We need a window that shows two status lamps through the roof of a household robot and lets the remote's infrared in to a receiver beside them.

The roof has an opening with round ends, 4.3 x 16.3 mm, its length along y. Take the opening's inner rim as z = 0; it is a flat land, 7.4 x 19.4 outside. The roof's outer face lies 5.25 above it at the middle and falls by 10.8 degrees toward +y. The lamps and the receiver sit on a board whose top is at z = -10.2; keep 4 mm above that board free for them. The window should finish level with the roof, so that a wiping hand doesn't catch on it, and no lamp should show as a bright dot. Splashes of cleaning fluid occur. 50,000 a year.

The lamps must blur and infrared must pass, so I mould it in diffusing polycarbonate.

The body is 4.1 x 16.1 mm with round ends. It narrows by 0.6 degrees upward, which gives about 0.1 mm of play a side at the land and 0.2 at the roof. Its top is cut at the roof's 10.8 degrees and stands 0.1 mm proud, so it reads as level.

A flange of 7.4 x 19.4 mm covers the land. It is bonded there from inside, which closes the gap to splashes and keeps the window from being pushed in; the land itself keeps it from coming out. At 2.4 mm it is thick enough to handle and to gate on.

Below the flange a foot of 3 x 15 mm reaches down to z = -4.8. It picks the light up nearer to the lamps and still leaves 5.4 mm over the board.

The part in CadQuery (millimetres):

```python
"""Light window. The opening's inner rim, z = 0 in the brief, is at z = 65.8 here."""

import math
import cadquery as cq

DRAFT = 1.0
RIB_DRAFT = 0.6
HEIGHT = 82
ROOF_SLOPE, RIDGE_BLEND = 0.2, 24  # a gable with a rounded ridge
LIGHT_Y, LIGHT_L, LIGHT_W = 75, 16, 4
FLANGE_T = 1.2
LIGHT_FLANGE_Z, LIGHT_FOOT_Z = 64.6, 61


def ridge_z(y):
    return HEIGHT - ROOF_SLOPE * (math.hypot(y, RIDGE_BLEND) - RIDGE_BLEND)


def roof_plane(y, lift):
    """The plane that touches the roof on the centre line, for a piece whose origin lies under that spot."""
    return cq.Plane(
        origin=(0, 0, ridge_z(y) + lift),
        xDir=(1, 0, 0),
        normal=(0, ROOF_SLOPE * y / math.hypot(y, RIDGE_BLEND), 1),
    )


def make_light_window():
    above_roof = cq.Workplane(roof_plane(LIGHT_Y, 0.1)).rect(40, 40).extrude(20)
    window = (
        cq.Workplane("XY", origin=(0, 0, LIGHT_FLANGE_Z))
        .slot2D(LIGHT_L + 0.1, LIGHT_W + 0.1, 90)
        .extrude(HEIGHT - LIGHT_FLANGE_Z, taper=RIB_DRAFT)
        .cut(above_roof)
    )

    flange_outline = cq.Sketch().rect(LIGHT_W + 3.4, LIGHT_L + 3.4).vertices().fillet(2)
    flange = (
        cq.Workplane("XY", origin=(0, 0, LIGHT_FLANGE_Z - FLANGE_T))
        .placeSketch(flange_outline)
        .extrude(2 * FLANGE_T, taper=DRAFT)
    )

    light_guide = (
        cq.Workplane("XY", origin=(0, 0, LIGHT_FLANGE_Z - FLANGE_T))
        .slot2D(LIGHT_L - 1, LIGHT_W - 1, 90)
        .extrude(LIGHT_FOOT_Z - (LIGHT_FLANGE_Z - FLANGE_T), taper=RIB_DRAFT)
    )
    return window.union(flange).union(light_guide)


result = make_light_window()
```
